When the feeder stops pulling, a wire spool must not run on and throw loops. The part wanted presses on the spool's outer end. The axle itself carries and centres the spool.

Datum: the outer face of the spool's hub, depths counted inward.
- Hub: plastic, bore 50.5 mm, 70 mm outside.
- Axle: its thick part, 50 mm across, runs through the bore from the spool's inner end and ends at 33 mm depth. From there a 20 mm nose with a flat 8.5 mm from its axis runs out to 9 mm depth.
- Spring: 23 mm bore, 27 outside, 16 long when fitted, with about 45 N. A washer 30 mm across holds its outer end at 9 mm depth.

The part stays still while the spool turns under it, dry and dusty. It comes off by hand at each spool change. The full spool weighs 12.7 kg and rests on the axle's thick part. Quantity: 300 a year.

Spring and washer lie inside the spool's bore, so the part becomes a cup that goes in with them. I turn it from acetal bar, which slides dry on the plastic hub; a mould wouldn't pay at 300 a year.

The cup is 50 mm outside, like the axle's thick part, and fills the bore on 28 mm of its length, which keeps the rim on the hub. It carries no weight: the spool's middle, at 51 mm depth, lies over the thick part, and the cup hangs 0.3 mm low on the nose, so its top stays 0.3 mm clear of the bore. Its inner edge is bevelled to enter the bore. A 3 mm rim, 68 mm across, lies on the hub's face and does the braking. The 45 N spread over that ring is only about 0.03 MPa, so wear is slow.

The floor is 4 mm thick, from 25 to 29 mm depth. That gives the spring its 16 mm and leaves 4 mm to the axle's thick part, so the rim always touches first. The pocket is 40 mm wide and clears the 30 mm washer.

The hole in the floor is milled to 20.6 mm with a flat at 8.8, which leaves 0.3 mm to slide on the nose but not to turn.

CAD program (CadQuery, mm):

```python
"""Brake disc. z runs outward along the axle, and the outer face of the spool's hub is z = 113."""

import math
import cadquery as cq

SHEET = 3
SPOOL_W = 102
SPOOL_Z = 11
BARREL_D = 50
BRAKE_Z = 84
BRAKE_FLOOR = 4
NOSE_D = 20
NOSE_FLAT = 8.5
BRAKE_FACE = SPOOL_Z + SPOOL_W  # the brake disc is a cup in the spool's bore, and presses on the outer face of its hub

# (radius, z) along the outside, then back down the bore
BRAKE_DISC = [
    (BARREL_D / 2 - 1, BRAKE_Z),
    (BARREL_D / 2, BRAKE_Z + 1),
    (BARREL_D / 2, BRAKE_FACE),
    (34, BRAKE_FACE),
    (34, BRAKE_FACE + SHEET),
    (20, BRAKE_FACE + SHEET),
    (20, BRAKE_Z + BRAKE_FLOOR),
    (8, BRAKE_Z + BRAKE_FLOOR),
    (8, BRAKE_Z),
]

disc = cq.Workplane("XZ").polyline(BRAKE_DISC).close().revolve(360, (0, 0, 0), (0, 1, 0))

# D-shaped hole for the flatted nose
hole_r = NOSE_D / 2 + 0.3
flat_x = NOSE_FLAT + 0.3
flat_y = math.sqrt(hole_r**2 - flat_x**2)
brake_hole = (
    cq.Workplane("XY", origin=(0, 0, BRAKE_Z))
    .moveTo(flat_x, flat_y)
    .threePointArc((-hole_r, 0), (flat_x, -flat_y))
    .close()
    .extrude(BRAKE_FLOOR + 1)
)

result = disc.cut(brake_hole)
```
